One half of a rover's chassis hangs on this shaft and rocks with it. The datum is its outer end face, where a tube with a 69.96 mm spigot, 2 mm long, is held by six M6 screws on an 80 mm circle. Going inward, the screws end in a clutch ring with a 56 mm bore, whose face lies at 10 mm; fixed clutch parts with the same bore reach to 47 mm. Bearings of 50 x 65 x 7 sit at 54 to 61 and 163 to 170 mm, their outer rings resting on housing shoulders that face away from each other. A 12 mm stop pin crosses at 112 mm, and a 50.04 mm magnet ring sits at 142 mm. A wheel 388 mm outside the datum lifts with 800 N, and the pin may take 420 N m. We build 2 a year in a dusty setting.

Bending is greatest at the first bearing: 800 N x (388 + 57.5) mm = 356 N m. A 50 mm shaft with a 43 mm bore then sees 64 MPa, and 420 N m of twist adds 38 MPa of shear. Aluminium 7075-T6 carries that easily and keeps the shaft light. It is turned, then drilled, and the pin's hole is reamed to size, as a drill alone would lose the press fit.

The pin decides the wall. Its torque presses on two walls at a mean radius of 23.25 mm with 9.0 kN each, or 9,000 / (12 x 3.5) = 215 MPa, so I would not go thinner. The hole is 11.96 mm, a press fit.

A 54 mm collar stops the first bearing and clears the clutch's bore by 1 mm all round. A circlip in a 47 mm groove holds the second. With the housing's shoulders between them, the two fix the shaft lengthwise.

The flange is 92 mm across and 10 mm thick. A 70 mm recess centres the tube, and a 55.96 mm step centres the clutch ring.

The part in CadQuery (millimetres):

```python
"""Pivot shaft. z runs outward along its axis; the outer end face, the brief's datum, lies at z = 90, so a place d inward of it is at z = 90 - d."""

import cadquery as cq

PLAY = 0.02  # off the radius of a pilot
GRIP = 0.01  # on the radius of a seat that a ring or pin is pressed to
LEAD = 0.5  # lead-in chamfer
CLEAR = {3: 3.4, 4: 4.5, 5: 5.5, 6: 6.6, 8: 8.5}
PIVOT_BEARING = (50, 65, 7)
JOINT_Y = 90
JOINT_R = 46
JOINT_PCD = 80
JOINT_PILOT = 35
PIVOT_BEARINGS_Z = (-80, 29)
STOP_Z = -22
STOP_D = 12
STOP_HOLE_D = STOP_D - 4 * GRIP
CLUTCH_BORE = 28
CLUTCH_END = 80
PIVOT_BORE = 21.5
CLIP_GROOVE = (PIVOT_BEARINGS_Z[0] - 2.15, PIVOT_BEARINGS_Z[0])
PIVOT_SHOULDERS = (PIVOT_BEARINGS_Z[0] + PIVOT_BEARING[2], PIVOT_BEARINGS_Z[1])
PIVOT_SHAFT = [(PIVOT_BORE, -86, LEAD), (25, -86, LEAD), (25, CLIP_GROOVE[0]), (23.5, CLIP_GROOVE[0]), (23.5, CLIP_GROOVE[1]), (25, CLIP_GROOVE[1]), (25, PIVOT_SHOULDERS[1] + PIVOT_BEARING[2]),
               (27, PIVOT_SHOULDERS[1] + PIVOT_BEARING[2]), (27, CLUTCH_END - 4), (CLUTCH_BORE - PLAY, CLUTCH_END - 4, LEAD), (CLUTCH_BORE - PLAY, CLUTCH_END), (JOINT_R, CLUTCH_END, LEAD), (JOINT_R, JOINT_Y, LEAD),
               (JOINT_PILOT, JOINT_Y, LEAD), (JOINT_PILOT, JOINT_Y - 3), (PIVOT_BORE, JOINT_Y - 3, LEAD)]


def corners(profile):
    """A turned profile of (r, z) or (r, z, chamfer), with its chamfers as points."""
    points = []
    for before, (r, z, *size), after in zip(profile[-1:] + profile, profile, profile[1:] + profile):
        ways = [cq.Vector(p[0] - r, p[1] - z).normalized() * size[0] for p in (before, after)] if size else [cq.Vector()]
        points += [(r + w.x, z + w.y) for w in ways]
    return points


shaft = (
    cq.Workplane("XZ")
    .polyline(corners(PIVOT_SHAFT))
    .close()
    .revolve(360, (0, 0, 0), (0, 1, 0))
)
bolt_holes = (
    cq.Workplane("XY", origin=(0, 0, CLUTCH_END))
    .polarArray(JOINT_PCD / 2, 0, 360, 6)
    .circle(CLEAR[6] / 2)
    .extrude(JOINT_Y - CLUTCH_END)
)
stop_hole = cq.Workplane("YZ", origin=(0, 0, STOP_Z)).circle(STOP_HOLE_D / 2).extrude(JOINT_R, both=True)

result = shaft.cut(bolt_holes).cut(stop_hole)
```
